Polished ferrule tips have to arrive clean, and nothing may touch the polished face. The user pulls this part off with two fingers and puts it back after unplugging.

Taking the plug's nose as zero, in mm: the ferrule is 1.249 across and stands 1.8 ahead of the nose. Its tip is a flat 0.8 across with a chamfer 0.4 long behind it. Round the ferrule is a bore 3.1 across and 3.4 deep, narrowing by 0.5° a side. The ferrule is sprung and can be pushed back 1.2 while the cap goes on. The frame outside is 4.47 square, but a latch starts only 1.3 behind the nose. Small bores from our moulds scatter by ±0.035. Make it cheap; 1.2 million a year.

With only 1.3 mm of frame free ahead of the latch, the cap grips the ferrule instead. LDPE is soft enough to hug ceramic without marking it, and a plain two-plate mould, parting round the flange, makes the cap.

The bore is 1.2 mm and holds 2 mm of the ferrule's full diameter. With the mould's scatter it is 0.014 to 0.084 mm tight, so even the widest bore still grips. It opens to 1.5 mm at the mouth to find the ferrule. A conical step seats on the chamfer and keeps the floor 0.4 mm from the polished face.

The 2.9 mm body goes 2.2 mm into the nose. If the ferrule is pushed back its full 1.2 mm, the cap follows and just reaches the bottom of the bore. A 4.0 mm flange, 0.8 mm thick, stands 3.15 mm out of the nose for the fingers; its edges are rounded, and its front has a shallow dimple.

The model, in CadQuery:

```python
"""Dust cap. It hugs the ferrule and seats on its chamfer, clear of the polished tip; it is short enough to follow the ferrule to its stop."""

import cadquery as cq

NOSE_DEPTH = 3.4
CATCH = 8.6
FERRULE_D = 1.249
TIP = CATCH - 10.4
TIP_FLAT, TIP_CHAMFER = 0.8, 0.4  # the polished dome of R7 to R25 is drawn flat
STROKE = 1.2
CAP_X, CAP_D, CAP_FLANGE_D, CAP_FLANGE_L = -3.15, 2.9, 4.0, 0.8
CAP_R, CAP_DIMPLE_D, CAP_DIMPLE = 0.25, 1.6, 0.1
CAP_BORE, CAP_GRIP_L, CAP_MOUTH, CAP_ROOM_D, CAP_ROOM = 1.2, 2.0, 1.5, 1.0, 0.4


def turned(*corners):
    """A round shape along x, from the corners (x, diameter) of its half section."""
    return (
        cq.Workplane("XY")
        .polyline([(x, d / 2) for x, d in corners])
        .close()
        .revolve(360, (0, 0, 0), (1, 0, 0))
    )


floor, mouth = TIP - CAP_ROOM, NOSE_DEPTH - STROKE
seat = [(TIP + TIP_CHAMFER * (d - TIP_FLAT) / (FERRULE_D - TIP_FLAT), d) for d in (CAP_ROOM_D, CAP_BORE)]
cap = (
    cq.Workplane("YZ", origin=(CAP_X, 0, 0))
    .circle(CAP_FLANGE_D / 2)
    .extrude(CAP_FLANGE_L)
    .faces(">X")
    .workplane()
    .circle(CAP_D / 2)
    .extrude(mouth - CAP_X - CAP_FLANGE_L)
    .edges("%CIRCLE and (not >X)")
    .fillet(CAP_R)
    .faces("<X")
    .workplane()
    .circle(CAP_DIMPLE_D / 2)
    .cutBlind(-CAP_DIMPLE)
    .cut(turned((floor, 0), (floor, CAP_ROOM_D), *seat, (TIP + TIP_CHAMFER + CAP_GRIP_L, CAP_BORE), (mouth, CAP_MOUTH), (mouth, 0)))
)

result = cap
```
